On the robot's right side an infrared sensor measures the distance to the wall through an opening in the bumper, and we need the piece that closes this opening and carries the sensor, 300,000 a year. Measured from the robot's centre at floor level, the bumper's inside is a cylinder of 172.5 mm radius at 21.5 mm height that leans inwards by 0.6 degrees as it rises; at that inner face the opening is centred 37.25 mm ahead and 49.75 mm up, and it is 16.3 mm wide and 26.8 mm high with round ends. The sensor is 11 mm high and 5.5 mm wide, and its front must sit 164.8 mm to the right, 50 mm up, looking squarely sideways although the skin there is turned by about 13 degrees.

The sensor has to see out while the opening stays shut, so this is a PC moulding in a black grade that passes infrared. It goes in from behind the bumper and is glued there. A curved flange, 21 by 31.5 mm and 1.5 mm thick, follows the bumper's inner cylinder and overlaps the opening by 2.1 mm behind, 2.6 mm ahead and 2.3 mm above and below, which is the glue land.

In front of it a face of 15 by 25.5 mm stands 0.3 mm proud. It enters the opening with about 0.4 mm to spare ahead, 0.9 mm behind and 0.7 mm above and below, so it places the window by eye and keeps glue off the visible area.

The skin is oblique here. A flat pad of 6 by 12 mm on the back takes up most of the angle: the middle of its face lies at 164.8 mm, the face is turned 4.6 degrees ahead of the sideways direction, and the sensor is glued straight onto it. No bracket is needed.

The turn makes the view square. With a face square to the sideways direction, pad and skin would make a wedge of 12.6 degrees, and PC, with a refractive index of about 1.57, would bend the view by asin(1.57 × sin 12.6°) − 12.6° = 7.4 degrees to the rear. A wall alongside would read only 1% too far, but the brief asks for a square view. The turned face, whose edge ahead lies 0.5 mm nearer the robot's middle than its edge behind, leaves a wedge of 8.0 degrees. This bends the view by asin(1.57 × sin 8.0°) − 8.0° = 4.6 degrees to the rear, just as far as the sensor is turned ahead.

CAD program (FreeCAD, mm):

```python
"""Side window."""

import math
import FreeCAD as App
import Part
from FreeCAD import Vector

TALL_DRAFT = 0.6
INNER_R = 172.5
SKIN_Z = 21.5
LASER_Z = 50
SIDE_Y, SIDE_W, SIDE_Z0, SIDE_Z1, WALL_SENSOR_X = 37.5, 15, 37, 62.5, 164.8
SEAT_TURN = 4.6  # the wall sensor is turned ahead by this angle, and the window bends its view back by as much


def drum(r):
    """The body's drafted cylinder that has this radius at the skin's lower edge."""
    return Part.makeCone(drum_r(r, -20), drum_r(r, 120), 140, Vector(0, 0, -20))


def drum_r(r, z):
    return r - (z - SKIN_Z) * math.tan(math.radians(TALL_DRAFT))


def side_outline(grow=0):
    r = SIDE_W / 2 + grow
    x, y = -100, -SIDE_Y
    z0, z1 = SIDE_Z0 + SIDE_W / 2, SIDE_Z1 - SIDE_W / 2
    a, b = Vector(x, y - r, z0), Vector(x, y + r, z0)
    c, d = Vector(x, y + r, z1), Vector(x, y - r, z1)
    edges = [
        Part.Arc(a, Vector(x, y, z0 - r), b).toShape(),
        Part.LineSegment(b, c).toShape(),
        Part.Arc(c, Vector(x, y, z1 + r), d).toShape(),
        Part.LineSegment(d, a).toShape(),
    ]
    return Part.Face(Part.Wire(edges))


def curved(face, r0, r1):
    """What the outline covers of the skin between two radii."""
    return face.extrude(Vector(-80, 0, 0)).common(drum(r1)).cut(drum(r0))


window = curved(side_outline(3), INNER_R - 1.5, INNER_R)
window = window.fuse(curved(side_outline(), INNER_R, INNER_R + 0.3))

# seat of the wall sensor
seat = Part.makeBox(2.9, 6, 12, Vector(-WALL_SENSOR_X - 2.5, -SIDE_Y - 3, LASER_Z - 6))
seat = seat.makeFillet(1, [e for e in seat.Edges if e.BoundBox.XLength > 2])
window = window.fuse(seat).removeSplitter()

# trims it to its turned face
trim = Part.makeBox(2, 8, 14, Vector(-WALL_SENSOR_X, -SIDE_Y - 4, LASER_Z - 7))
trim.rotate(Vector(-WALL_SENSOR_X, -SIDE_Y, LASER_Z), Vector(0, 0, 1), SEAT_TURN)
window = window.cut(trim).removeSplitter()

result = window
Part.show(result)
```
